- Purpose: holds the fixed pivot of a link that carries the lifting hood of a firefighting robot, one on each side.
- Datum: the inner face of the turret's side wall, a sheet of heat-resistant stainless 310S, 4 mm thick. It has a 12 mm hole on the pivot's axis.
- Link: its eye is 10 mm thick and 32 mm across. The face toward the wall runs 47 mm from the datum.
- Pivot: a shoulder screw, 12 mm in the shoulder, with an M10 thread 16 mm long. It enters from the link's side, and its shoulder must bear squarely.
- Load: 0.4 kN across the axis at the link's middle, if one side carries the whole hood.
- Surroundings: hot, wet air; no grease.
- 120 a year.

The load sits 52 mm off a thin wall, so the foot matters more than the stem. The part is turned from stainless 310S bar, the wall's own grade, and welds to the wall.

A foot 44 mm across and 4 mm thick spreads the moment over the sheet. Above it the stem is 28 mm. At its root the moment is 0.4 kN × 48 mm = 19 N m, and the stress about 9 MPa. The stem's broad end also steadies the link sideways.

The length is 46.9 mm, which leaves 0.1 mm between the end face and the link. An M10 thread runs right through. It takes the screw's full 16 mm, and the tap has a free way out through the hole in the wall. The outer edge is broken by 0.5 mm.

The part in CadQuery (millimetres):

```python
"""Upper boss."""

import cadquery as cq

EYE_T = 10
WALL_Y = 349
UPPER_Y = 292


def half_section(points):
    """A sketch in (radius, z), to be revolved."""
    return cq.Workplane("XZ").polyline(points).close()


def boss(length):
    """Its foot spreads the pin's moment over the sheet."""
    return half_section(
        [(5, 0), (22, 0), (22, 4), (14, 4), (14, length - 0.5), (13.5, length), (5, length)]
    ).revolve(360, (0, 0), (0, 1))


result = boss(WALL_Y - UPPER_Y - EYE_T - 0.1)
```
